- Worm wheel in the table lift of a pillar drill. It must turn the worm's 280 rpm into 7.
- Datum: the plane through the worm's axis, square to the wheel's shaft.
- Worm: steel, single right-handed start, module 2, pitch diameter 28 mm, 32 mm outside, 54 mm from the shaft's axis.
- Shaft: 20.03 mm, with a 28 mm shoulder 10 mm before the datum. Its key, 6 × 6 × 20 mm, has its middle 2 mm past the datum.
- The housing cover's boss, 40 mm wide, ends 14.2 mm past the datum.
- Housing bore: 88 mm.
- Torque: the rack's 7.3 kN × 17.5 mm = 128 N m, when the motor's clutch slips.
- Enclosed and lubricated, used for short moves.
- Yearly need: 300.

At 54 mm from a 28 mm worm, module 2 gives 40 teeth, which is the ratio asked for.

At 128 N m the teeth carry 128 / 0.040 = 3.2 kN. Over a 20 mm face that is 3,200 / (20 × 2 × 0.39) = 205 MPa at the root. Grey iron breaks at about 250, so I use ductile iron. The worm slides at only 0.4 m/s, which does not call for bronze.

The blank is turned with a hollow rim, and the teeth are cut by a hob of the worm's shape, 33 mm outside, fed straight in until its axis is 54 mm from the wheel's. They wrap round the worm and touch it along a line instead of at a point. The hollow is 33 mm across for the 32 mm worm, so that lubricant gets in. Outside, the rim is 86 mm and clears the housing by 1 mm.

A 40 mm hub stands 4 mm out on the cover's side. It fills the space up to the boss but for 0.2 mm, and covers the last 2 mm of the key.

CAD program (build123d, mm):

```python
"""Lift wheel."""

from math import acos, cos, degrees, pi, radians, sin, sqrt, tan
from build123d import *

CUT = Mode.SUBTRACT
UP = (0, 0, 1)
HERE = Location()


def polar(r, angle, centre=(0, 0)):
    return centre[0] + r * cos(radians(angle)), centre[1] + r * sin(radians(angle))


def oblong(u0, u1, v0, v1, corner=0):
    """The corners of a rectangle, cut off at 45 degrees if corner is given."""
    if not corner:
        return [(u0, v0), (u1, v0), (u1, v1), (u0, v1)]
    return [(u0 + corner, v0), (u1 - corner, v0), (u1, v0 + corner), (u1, v1 - corner), (u1 - corner, v1), (u0 + corner, v1), (u0, v1 - corner), (u0, v0 + corner)]


def wheel_radius(teeth):
    """Of a worm wheel's rim, beside its throat."""
    return WORM_M * (teeth + 3) / 2


BACKLASH = 0.1
KEYS = {14: (5, 5, 3, 2.3), 20: (6, 6, 3.5, 2.8), 25: (8, 7, 4, 3.3), 28: (8, 7, 4, 3.3), 30: (8, 7, 4, 3.3)}  # DIN 6885: width, height, depth in shaft, in hub
KEYS |= {29: (4, 4, 2.5, 1.8), 35: (5, 5, 3, 2.3)}  # smaller keys than the standard's, for hollow shafts
WORM_M = 2
WORM_D = 28
WHEEL_FACE = 20
THROAT_D = WORM_D + 2.5 * WORM_M  # the worm wheels' hollow is a little wider than the worm, so that oil gets in
LIFT_WHEEL_TEETH = 40
LIFT_WHEEL_HUB = 14
LIFT_KEY = (20, 74, 20)


def listed(places):
    return [places] if isinstance(places, Location) else list(places)


def outline(points, r=0):
    """A polygon as a sketch; a third number rounds that corner, r all the others."""
    if sum(a[0] * b[1] - a[1] * b[0] for a, b in zip(points, [*points[1:], points[0]])) < 0:
        points = points[::-1]
    with BuildSketch() as sketch:
        Polygon(*[p[:2] for p in points], align=None)
        for p in points:
            if radius := p[2] if len(p) > 2 else r:
                fillet(sketch.vertices().sort_by_distance((*p[:2], 0))[0], radius)
    return sketch.sketch


def prism(section, z0, z1, places=HERE, mode=Mode.ADD, r=0):
    """Extrudes a sketch, or a list of corners, from z0 to z1 at each place."""
    section = outline(section, r) if isinstance(section, list) else section
    with BuildPart() as tool:
        extrude(Pos(0, 0, z0) * section, z1 - z0, dir=UP)
    add([p * s for p in listed(places) for s in tool.solids()], mode=mode)


def block(x0, x1, y0, y1, z0, z1, places=HERE, mode=Mode.ADD, r=0):
    prism(oblong(x0, x1, y0, y1), z0, z1, places, mode, r)


def disc(d, z0, z1, places=HERE, mode=Mode.ADD):
    with Locations(*[p * Pos(0, 0, (z0 + z1) / 2) for p in listed(places)]):
        Cylinder(d / 2, abs(z1 - z0), mode=mode)


def bore(d, z0, z1, places=HERE):
    disc(d, z0, z1, places, CUT)


def keyed_bore(d, z0, z1):
    width, _, _, depth = KEYS[d]
    bore(d, z0, z1)
    block(0, d / 2 + depth, -width / 2, width / 2, z0, z1, mode=CUT)


def involute(m, teeth, shift, backlash, tip):
    """The root radius of teeth of 20 degrees, and three points of a flank: radius, and angle from the tooth's middle."""
    pressure, pitch = radians(20), m * teeth / 2
    base, root = pitch * cos(pressure), pitch - m * (1.25 - shift)
    at_base = (m * (pi / 2 + 2 * shift * tan(pressure)) - backlash) / (2 * pitch) + tan(pressure) - pressure
    start = max(base, root)
    flank = [(r, degrees(at_base - tan(acos(base / r)) + acos(base / r))) for r in (start, 0.55 * start + 0.45 * tip, tip)]
    if start - root < 0.2:
        flank[0] = (root, flank[0][1])
    return root, flank


def throat_rise(z):
    """How much higher a worm wheel's teeth stand at z than in the middle of its face."""
    return THROAT_D / 2 - sqrt(THROAT_D**2 / 4 - z**2)


def worm_wheel_blank(teeth):
    """A rim about z = 0, hollowed to wrap round the worm."""
    with BuildPart() as blank:
        Cylinder(wheel_radius(teeth), WHEEL_FACE)
        Torus(WORM_M * (teeth / 2 + 1) + THROAT_D / 2, THROAT_D / 2, mode=CUT)
    return blank.part


def worm_wheel_teeth(teeth, phase):
    """Throated, right-handed teeth: each space follows the worm's round and its lead, so the two touch along a line."""
    sections = []
    for z in (WHEEL_FACE * k / 6 for k in range(-3, 4)):
        _, flank = involute(WORM_M, teeth, throat_rise(z) / WORM_M, 2 * BACKLASH, wheel_radius(teeth) + 0.1)
        left, right = ([(*polar(r, degrees(2 * z / WORM_D / teeth) + side * (180 / teeth - a)), z) for r, a in flank] for side in (-1, 1))
        sections.append(Face(Wire([Edge.make_three_point_arc(*left), Edge.make_line(left[2], right[2]), Edge.make_three_point_arc(*right[::-1]), Edge.make_line(right[0], left[0])])))
    with BuildPart() as space:
        loft(sections)
    add(worm_wheel_blank(teeth), rotation=(0, 0, phase))
    add([Rot(0, 0, phase + (k + 0.5) * 360 / teeth) * space.part for k in range(teeth)], mode=CUT)


with BuildPart() as part:
    worm_wheel_teeth(LIFT_WHEEL_TEETH, 90)
    disc(40, WHEEL_FACE / 2, LIFT_WHEEL_HUB)
    keyed_bore(LIFT_KEY[0], -WHEEL_FACE / 2, LIFT_WHEEL_HUB)

result = part.part
```
